A robot's shoulder joint needs a white two-part hood. This is the half on the +y side; the other closes against it at y 0.

Origin: where the shoulder axis (x, outward) meets the arm's centreline (z, up). The hood rides on a frame that turns with the arm. The frame has a disc of 89.4 mm starting at x -40, and a post with its face at x 27 and a pilot for a 2.9 mm tapping screw at y 6, z -23. Inside the hood it also carries a servo on a plate; on this half they reach y 42 between z -16 and 19, and the servo's pinion, which turns below the plate, reaches y 43 between z -29.5 and -22.5. A spindle flange of 44 mm meets the disc from the body side. A fixed ring, 98 mm across, ends at x -45. A stop lug on the frame crosses towards that ring at the top, 27 to 43 mm from the axis and 10 degrees to each side.

Below, the arm's sleeve, 78 mm across, turns from z -68 down. A 66 mm cap sits on a plane through x 39, z -2, facing 14 degrees upward; on this half it has a 4 mm peg 10 mm across and 12 mm up, and a hook 8 mm wide at y 20. We need 60 a year.

The half has to meet a ring on one axis and a sleeve on another, and its surface blends the two. That free shape, at 60 a year, is powder-printed in PA12 with a 2.5 mm wall, then filled and painted gloss white.

Towards the body it ends in a neck of 47.5 mm radius, close to the ring's size. Its end wall lies between x -44 and -40.3: 1 mm clear of the fixed ring and 0.3 mm from the frame's disc. The wall has a 46 mm opening for the spindle flange and a notch for the stop lug. At the bottom the hood is open at z -67, 1 mm above the sleeve.

One screw holds the half. It sits in a 10 mm boss that stands on the frame's post, with its head sunk under the cap. The flat seat for the cap has a 4.2 mm peg hole and a slot for the hook, so the cap ties both halves together and hides the screws. The seam edge stays 0.15 mm short of y 0.

CAD program (CadQuery, mm):

```python
"""Shoulder cover A."""

import math
import cadquery as cq

SHOULDER_X = 206
SHELL_WALL = 2.5
RING_X = 161
# height, half width, low, high, and the exponents of the low and high corners
COVER = [(-67, 41, -41, 41, 2.1, 2.1), (-60, 44, -44, 44, 2.2, 2.2), (-40, 47, -47, 47, 2.3, 2.3), (-15, 48, -48, 48, 2.4, 2.4), (10, 47, -47, 47, 2.4, 2.4),
         (30, 40, -41, 41, 2.3, 2.3), (43, 29, -29, 29, 2.2, 2.2), (49, 16, -16, 16, 2, 2), (51, 4, -4, 4, 2, 2)]
COVER_NECK_R, CAP_R, CAP_X, CAP_TILT = 47.5, 33, 39, 14


def polar(r, angle):
    return r * math.cos(math.radians(angle)), r * math.sin(math.radians(angle))


def block(x, y, z):
    """A box between the limits x, y and z."""
    return cq.Workplane("XY", origin=(x[0], y[0], z[0])).box(x[1] - x[0], y[1] - y[0], z[1] - z[0], centered=False)


def running(values):
    """Running totals, from 0."""
    totals = [0]
    for value in values:
        totals.append(totals[-1] + value)
    return totals


def step_at(ends, s):
    """Index of the step between ends that s falls in."""
    return min(sum(end <= s for end in ends), len(ends) - 1) - 1


def between(rows, count):
    """Rows at even steps, on curves that pass through the given ones and never overshoot them."""
    steps = [math.hypot(b[0] - a[0], max(abs(b[i] - a[i]) for i in (1, 2, 3))) ** 0.6 for a, b in zip(rows, rows[1:])]
    rates = [[(v - u) / h for u, v in zip(a, b)] for a, b, h in zip(rows, rows[1:], steps)]
    slopes = [rates[0], *([2 * p * q / (p + q) if p * q > 0 else 0 for p, q in zip(a, b)] for a, b in zip(rates, rates[1:])), rates[-1]]
    ends, out = running(steps), []
    for i in range(count):
        s = ends[-1] * i / (count - 1)
        k = step_at(ends, s)
        t, h = (s - ends[k]) / steps[k], steps[k]
        out.append([(1 + 2 * t) * (1 - t) ** 2 * a + t * (1 - t) ** 2 * h * p + t * t * (3 - 2 * t) * b + t * t * (t - 1) * h * q for a, b, p, q in zip(rows[k], rows[k + 1], slopes[k], slopes[k + 1])])
    return out


def outline(row, count):
    """Points round one section, closer together in its corners."""
    place, half, low, high, n_low, n_high = row
    right = []
    for rise, n in ((low, n_low), (high, n_high)):
        turns = [math.pi / 2 * k / 200 for k in range(201)]
        fine = [(half * math.cos(t) / r, rise * math.sin(t) / r) for t in turns for r in [(abs(math.cos(t)) ** n + math.sin(t) ** n) ** (1 / n)]]
        ways = [math.atan2(abs(b[1] - a[1]), abs(b[0] - a[0])) for a, b in zip(fine, fine[1:])]
        run = running(math.dist(a, b) + 0.2 * half * abs(u - v) for a, b, u, v in zip(fine, fine[1:], ways, ways[1:] + [0]))
        spots = [(step_at(run, s), s) for s in (run[-1] * k / count for k in range(count + 1))]
        quarter = [[a + (b - a) * (s - run[i]) / (run[i + 1] - run[i]) for a, b in zip(fine[i], fine[i + 1])] for i, s in spots]
        right = right + quarter[1:] if right else quarter[::-1]
    ring = right + [(-u, v) for u, v in right[-2:0:-1]]
    return [cq.Vector(u, v, place) for u, v in ring]


def cover_body(wall=0, points=6, count=16):
    """A smooth solid through COVER. With wall it is the room inside, which runs 1 past the open lower end."""
    net = [outline(row, points) for row in between(COVER, count)]
    if wall:
        inner = []
        for k, ring in enumerate(net):
            before, after, moved = net[max(k - 1, 0)], net[min(k + 1, count - 1)], []
            for i, p in enumerate(ring):
                along = after[i] - before[i]
                normal = (ring[(i + 1) % len(ring)] - ring[i - 1]).cross(along).normalized()
                q = p - normal * wall
                if k == 0:
                    q = q + along * ((-1 - (q.z - p.z)) / along.z)
                elif k == count - 1:
                    q = cq.Vector(q.x, q.y, p.z - wall)
                moved.append(q)
            inner.append(moved)
        net = inner
    wires = [cq.Wire.assembleEdges([cq.Edge.makeSpline(ring, periodic=True, parameters=list(range(len(ring) + 1)))]) for ring in net]
    return cq.Workplane(obj=cq.Solid.makeLoft(wires))


CAP_PLANE = cq.Plane((CAP_X, 0, -2), (0, 1, 0), (polar(1, CAP_TILT)[0], 0, polar(1, CAP_TILT)[1]))
CLEAR = {2: 2.4, 2.5: 2.9, 3: 3.4, 4: 4.5, 5: 5.5, 6: 6.6, 8: 9}  # ISO 273 medium
SHEET = 3  # thickness of the plate that the bearing housing stands on


def rod(d, start, length):
    """A cylinder along x from the point start."""
    return cq.Workplane("YZ", origin=start).circle(d / 2).extrude(length)


SHOULDER_LENGTH, SHOULDER_GAP, SHOULDER_FLANGE = 82, 6, 44  # the shoulder's spindle and bearing housing
FLANGE_T = 5
WALL_X = 70
SHOULDER_LUG_R = (27, 43)
SHOULDER_LUG_HALF = 10
FLANGE_X = WALL_X + SHEET + SHOULDER_LENGTH + SHOULDER_GAP + FLANGE_T - SHOULDER_X
COVER_X = RING_X + 1 - SHOULDER_X
POST_X = 27
COVER_SCREW = (6, -23)
HOOK_Y = 20
CAP_PEG, PEG_D = (10, 12), 4  # one in each cover


def beyond(inset):
    return cq.Workplane(CAP_PLANE).workplane(offset=-inset).rect(200, 200).extrude(60)


def behind(x):
    return block((x - 40, x), (-100, 100), (-100, 100))


def neck(r):
    return rod(2 * r, (-50, 0, 0), 42)


seat = cq.Workplane(CAP_PLANE).workplane(offset=-18).circle(CAP_R + 1).extrude(20)
room = (
    cover_body(SHELL_WALL)
    .union(neck(COVER_NECK_R - SHELL_WALL))
    .cut(beyond(SHELL_WALL))
    .cut(behind(FLANGE_X - 0.3))
)
cover = (
    cover_body()
    .union(neck(COVER_NECK_R).add(seat))
    .cut(beyond(0))
    .cut(behind(COVER_X))
    .cut(room)
)
cover = cover.cut(rod(SHOULDER_FLANGE + 2, (FLANGE_X - 10, 0, 0), 10))

half = polar(SHOULDER_LUG_R[1], SHOULDER_LUG_HALF)[1] + 0.5
cover = cover.cut(block((COVER_X - 1, FLANGE_X), (-half, half), (0, SHOULDER_LUG_R[1] + 0.5)))  # for the frame's lug

y, z = COVER_SCREW
cover = (
    cover.union(rod(10, (POST_X, y, z), CAP_X + 3.5 - POST_X))
    .cut(rod(CLEAR[3], (POST_X, y, z), 60 - POST_X))
    .cut(rod(6.5, (POST_X + 3, y, z), 60 - POST_X - 3))
)

cover = cover.cut(cq.Workplane(CAP_PLANE).moveTo(HOOK_Y - 2, 0).rect(4, 8.4).extrude(4, both=True))  # for the cap's hooks
cover = cover.cut(cq.Workplane(CAP_PLANE).moveTo(*CAP_PEG).circle((PEG_D + 0.2) / 2).extrude(-(SHELL_WALL + 1)))

result = cover.intersect(block((-60, 60), (0.15, 60), (-80, 60)))
```
